A base bolts a tilting rotary table to a milling machine, among chips and oil, with two M8 screws (head and washer 6.6 mm high) in one 10 mm T-slot and a 10 x 8 mm key. From the floor under the table's axis (x along the slot, y back), a 12 mm pin along y at x -51, z 23.5 hinges a body lying there between y -50 and 51, which must stop with its lowest face at z 13 both flat, over x -49 to 50, and upright, over x -81 to -53. An M8 bolt with a 21 mm washer, 26 mm from the pin, clamps the body's front with 9.4 kN from 4° below horizontal to 86° above, holding 100 N at 92.5 mm; a scale 11 mm wide wraps round the pin at 36.5 mm radius, and 1,500 bases are needed a year.

Hinge, clamp and both stops must stay true to one machine slot, so the plate and its two uprights are a single iron sand casting; welding could distort the cheek. Sole, pad and cheek faces are then machined. The pad at z 13 stops the body at both ends of its swing. Its middle is 1 mm lower, so only the ends touch and the hinge cannot bind. The screw holes are 112 mm apart: the body covers one when flat and the other when upright, so each can be reached in turn. Counterbores 7 mm deep sink the 6.6 mm of head and washer below the pad and leave 6 mm of iron under them. The 15 mm front cheek has a 9 mm arc slot that runs past both ends of the bolt's travel, so the pad stops the body and not the bolt. A lug at y 55 supports the pin's rear end. A keyway 10 mm wide and 3 mm deep leaves 5 mm of the key in the T-slot.

The model, in build123d:

```python
"""Base."""

import math
from functools import cache
from build123d import *

DRAFT, STOCK = 1, 2  # sand castings: degrees of draft, and metal left for machining
EDGE = 0.5
DRILL_POINT = 0.18  # length of a 140 degree point, as a share of the diameter
PITCH = {3: 0.5, 4: 0.7, 5: 0.8, 6: 1, 8: 1.25, 14: 1}  # metric threads
PLATE_T, PLATE_R, CAST_R = 11.5, 5, 2
PLATE_HALF = [(-91, -15), (-76, -50), (24, -50), (51, -19)]
PAD_X, PAD_L, PAD_W, PAD_Z = -20, 134, 26, 13  # the body rests here, flat and upright
RELIEF_X, RELIEF_L, RELIEF_Z = -24, 80, 12  # only the pad's ends touch, so that the hinge can't bind
BOLT_SPAN, BOLT_HOLE, BOLT_BORE, BOLT_SEAT = 112, 9, 17, 6  # for low-head M8 screws DIN 7984 on washers, at 12 N m
TENON_W, TENON_H, TENON_L = 10, 3, 80  # a key DIN 6885 A 10 x 8 x 80 squares the base in a T-slot 10 while it is bolted down
PIVOT_X = -51
PIVOT_Z = 23.5
PIVOT_D = 12
CHEEK_R, CHEEK_T, CHEEK_FOOT_X, CHEEK_TOP_X, CHEEK_EDGE, CHEEK_CORNER = 36.5, 15, -73, -70, 1.5, 6
ARC_R, ARC_W, ARC_FROM, ARC_TO = 26, 9, -6, 100  # clamp slot
LUG_R = 14.5
LUG_Y = 55
LUG_T = 12
BODY_R = 50
SMALL_TAP_L = 6
SCALE_Y = -57.5
SCALE_FLAT = 15
SCALE_SCREW_FLAT = 7.5
SCALE_SCREW_TAIL = 14.5
CHEEK_Y = -BODY_R - CHEEK_T
UP = (Align.CENTER, Align.CENTER, Align.MIN)


def polar(radius, angle):
    return radius * math.cos(math.radians(angle)), radius * math.sin(math.radians(angle))


def about_pivot(radius, angle, y):
    """A place on the side of the cheek, with z toward the front and x away from the pivot."""
    return Pos(PIVOT_X, y, PIVOT_Z) * Rot(X=90) * Rot(Z=angle) * Pos(radius, 0)


def section(*points, plane=Plane.XZ):
    with BuildSketch(plane) as sketch:
        Polygon(*points, align=None)
    return sketch.sketch


def drilled(d, length, core, depth):
    """A reamed or threaded hole down from z = 0, with its core hole drilled further."""
    with BuildPart() as hole:
        revolve(section((0, 1), (d / 2, 1), (d / 2, -length), (core / 2, -length), (core / 2, -depth), (0, -depth - core * DRILL_POINT)), Axis.Z)
    return hole.part


def tapped(d, thread, depth=None):
    return drilled(d, thread, d - PITCH[d], depth or thread + 3 * PITCH[d])


def cheek_side(radius, drop):
    """The end of the cheek's arc, and a point so far down the drafted side below it."""
    top = Vector(PIVOT_X, PIVOT_Z) + Vector(polar(radius, DRAFT))
    return top, top + Vector(polar(drop, DRAFT - 90))


def rim_band(thickness, flat, tail, y):
    """A band that lies on the cheek's rim: along its top, round its arc and down its side."""
    with BuildSketch(Plane.XZ.offset(-y)) as band:
        with BuildLine():
            ends = []
            for r in (CHEEK_R, CHEEK_R + thickness):
                arc = CenterArc((PIVOT_X, PIVOT_Z), r, DRAFT, 90 - DRAFT)
                ends.append((Line(arc @ 1, arc @ 1 - Vector(flat, 0)) @ 1, Line(*cheek_side(r, tail)) @ 1))
            for pair in zip(*ends):
                Line(*pair)
        make_face()
    return band.sketch


def upright(outline, y, thickness, radius):
    """A wall of the base casting, drafted on both faces, with rounded edges."""
    with BuildPart() as wall:
        extrude(Pos(0, y, 0) * (Plane.XZ * outline), amount=thickness, dir=(0, 1, 0))
        split(bisect_by=Plane.XY.offset(-STOCK))
        draft(wall.faces().filter_by(Axis.Y), Plane.XY.offset(-STOCK), DRAFT)
        sides = wall.faces().sort_by(Axis.Y)
        fillet([e for e in sides[0].edges() + sides[-1].edges() if e.center().Z > 0], radius)
    return wall.part


@cache
def base_casting():
    rim, low = CHEEK_R + STOCK, -2 * STOCK
    with BuildSketch() as cheek:
        with BuildLine():
            arc = CenterArc((PIVOT_X, PIVOT_Z), rim, DRAFT, 90 - DRAFT)
            heel = cheek_side(rim, PIVOT_Z - low)[1]
            Polyline(arc @ 1, (CHEEK_TOP_X, PIVOT_Z + rim), (CHEEK_FOOT_X, heel.Y), heel, arc @ 0)
        make_face()
        fillet(cheek.vertices().group_by(Axis.Y)[-1].sort_by(Axis.X)[0], CHEEK_CORNER)
    with BuildSketch() as lug:
        with BuildLine():
            arc = CenterArc((PIVOT_X, PIVOT_Z), LUG_R, 5, 170)
            Polyline(arc @ 1, arc @ 1 + (arc % 1) * (PIVOT_Z - low), arc @ 0 - (arc % 0) * (PIVOT_Z - low), arc @ 0)
        make_face()
    with BuildPart() as casting:
        with BuildSketch(Plane.XY.offset(-STOCK)) as plate:
            Polygon(*PLATE_HALF, *[(x, -y) for x, y in reversed(PLATE_HALF)], align=None)
            with Locations((PIVOT_X, LUG_Y - STOCK)):
                Rectangle(2 * LUG_R, LUG_T)
            fillet([v for v in plate.vertices() if abs(v.X - PIVOT_X) > LUG_R + 1], PLATE_R)
        extrude(amount=PLATE_T + STOCK, taper=DRAFT)
        fillet(casting.edges().group_by(Axis.Z)[-1], CAST_R)
        with BuildSketch(Plane.XY.offset(PLATE_T)):
            with Locations((PAD_X, 0)):
                RectangleRounded(PAD_L, PAD_W, PLATE_R + 3)
        extrude(amount=PAD_Z - PLATE_T + STOCK, taper=45)
        add(upright(cheek.sketch, CHEEK_Y - STOCK - EDGE, CHEEK_T + 2 * STOCK + 2 * EDGE, 2 * CAST_R))
        add(upright(lug.sketch, LUG_Y - STOCK, LUG_T + STOCK, CAST_R + 1))
        for y in (STOCK - BODY_R, LUG_Y - STOCK):
            fillet(casting.edges().sort_by_distance((PIVOT_X, y, PLATE_T))[0], CAST_R)
    return casting.part


BOLTS = [(PAD_X - BOLT_SPAN / 2, 0), (PAD_X + BOLT_SPAN / 2, 0)]
LUG_SCREW = Pos(PIVOT_X, LUG_Y + LUG_T / 2, PIVOT_Z + LUG_R)


def scale_screws(radius):
    """The two seats on the cheek's rim, with z outward."""
    low = cheek_side(radius, SCALE_SCREW_TAIL)[1]
    return [Pos(PIVOT_X - SCALE_SCREW_FLAT, SCALE_Y, PIVOT_Z + radius), Pos(low.X, SCALE_Y, low.Y) * Rot(Y=90 - DRAFT)]


with BuildPart() as base:
    add(base_casting())
    split(bisect_by=Plane.XY)
    split(bisect_by=Plane.XZ.offset(-CHEEK_Y), keep=Keep.BOTTOM)
    with Locations((PAD_X, 0, PAD_Z)):
        Box(PAD_L, PAD_W, 2 * STOCK, align=UP, mode=Mode.SUBTRACT)
    with Locations((RELIEF_X, 0, RELIEF_Z)):
        Box(RELIEF_L, PAD_W, STOCK, align=UP, mode=Mode.SUBTRACT)
    extrude(rim_band(2 * STOCK, PIVOT_X - CHEEK_FOOT_X, PIVOT_Z + STOCK, CHEEK_Y), amount=CHEEK_T, dir=(0, 1, 0), mode=Mode.SUBTRACT)
    rim = base.faces().sort_by(Axis.Y)[0].edges()
    fillet([e for e in rim if e.center().Z > 1 and e.center().X > PIVOT_X - SCALE_FLAT], CHEEK_EDGE)
    with Locations((PIVOT_X, -BODY_R, PLATE_T), (PIVOT_X, LUG_Y - 4 * STOCK, PLATE_T)):
        Box(3 * CHEEK_R, 4 * STOCK, 2 * CHEEK_R, align=(Align.CENTER, Align.MIN, Align.MIN), mode=Mode.SUBTRACT)
    with Locations(*[(x, y, PAD_Z) for x, y in BOLTS]):
        CounterBoreHole(BOLT_HOLE / 2, BOLT_BORE / 2, PAD_Z - BOLT_SEAT)
    with BuildSketch():
        with Locations((PAD_X, 0)):
            SlotOverall(TENON_L, TENON_W)
    extrude(amount=TENON_H, mode=Mode.SUBTRACT)
    with Locations(about_pivot(0, 0, CHEEK_Y)):
        CounterSinkHole(PIVOT_D / 2, PIVOT_D / 2 + EDGE, counter_sink_angle=90)
    with BuildSketch(Plane(about_pivot(0, 0, CHEEK_Y))):
        SlotArc(Edge.make_circle(ARC_R, start_angle=ARC_FROM, end_angle=ARC_TO), ARC_W)
    extrude(amount=-CHEEK_T, mode=Mode.SUBTRACT)
    with Locations(LUG_SCREW):
        Hole(5 / 2, LUG_R)
    add([place * tapped(3, SMALL_TAP_L) for place in scale_screws(CHEEK_R)], mode=Mode.SUBTRACT)

result = base.part
```
